Between a servo motor's rear bracket and its power receptacle there has to be a piece that gives the soldered leads room, keeps out coolant spray and joins the receptacle's metal shell to the motor's earth. The bracket's bare aluminium pad is the datum: it is 46 mm wide, with a 25 mm lead hole and four M3 threads on a 31.75 mm square round the same centre. The receptacle's 41.3 mm square flange sits above on a gasket 0.85 mm thick when clamped, with a 31.6 mm tail 8 mm long and four solder cups, within 17.2 mm diameter, that hang 13 mm below the flange and must stay above the pad; the flange's underside may lie up to 29 mm above the datum, and the yearly need is 1,500.

The solder cups set the height. At 17.5 mm, plus the gasket, they end 5.4 mm above the pad, so the leads are straight before they turn in the bracket.

It is a plain block, so I mill it from square 6061 bar; no casting tool is needed for it. Aluminium also carries the earth. The foot and top are masked from the paint, so bare metal meets the bracket's bare pad, and the screws make the link to the shell.

The block is 43 mm square, a little more than the receptacle's flange, with rounded corners. From the top a 33 mm bore goes 9 mm down and clears the tail. Below it the hole narrows to 25 mm, like the bracket's, which still passes the cups with 3.9 mm all round.

That step leaves 8.5 mm of metal under the bore, with room in the foot for an O-ring groove between the lead hole and the screws. Four 3.4 mm holes let long M3 screws clamp receptacle, gasket and spacer together.

The part in build123d (millimetres):

```python
"""Power spacer. Its bare foot is clamped on the bracket's bare pad, which earths it; an O-ring seals the joint."""

from build123d import *

CORD, CORD_GROOVE_W, CORD_GROOVE_DEPTH = 1.5, 2, 1.15
PAD_TOP = 64
LEAD_HOLE = 25
BASE_W = 43
BASE_R = 3.5
POWER_TOP = 81.5
BASE_BORE, SPACER_BORE_DEPTH, SPACER_RING_BORE = 33, 9, 30
SPACER_EDGE = 0.6
SPACER_RING_R = (SPACER_RING_BORE + CORD) / 2
SHELL_HOLES = 31.75
SPACER_H = POWER_TOP - PAD_TOP
SHELL_SCREWS = [(i * SHELL_HOLES / 2, j * SHELL_HOLES / 2) for i, j in ((1, 1), (-1, 1), (-1, -1), (1, -1))]


def annulus(inner, outer, z=0):
    with BuildSketch(Plane.XY.offset(z)) as ring:
        Circle(outer)
        Circle(inner, mode=Mode.SUBTRACT)
    return ring.sketch


def disc(r, z=0, at=((0, 0),)):
    with BuildSketch(Plane.XY.offset(z)) as discs:
        with Locations(*at):
            Circle(r)
    return discs.sketch


with BuildPart() as spacer:
    with BuildSketch():
        RectangleRounded(BASE_W, BASE_W, BASE_R)
    extrude(amount=SPACER_H)
    chamfer(spacer.faces().sort_by(Axis.Z)[-1].edges(), SPACER_EDGE)
    Hole(LEAD_HOLE / 2)
    extrude(disc(BASE_BORE / 2, SPACER_H), -SPACER_BORE_DEPTH, mode=Mode.SUBTRACT)
    extrude(annulus(SPACER_RING_R - CORD_GROOVE_W / 2, SPACER_RING_R + CORD_GROOVE_W / 2), CORD_GROOVE_DEPTH, mode=Mode.SUBTRACT)
    with Locations(*SHELL_SCREWS):
        Hole(3.4 / 2)

result = spacer.part
```
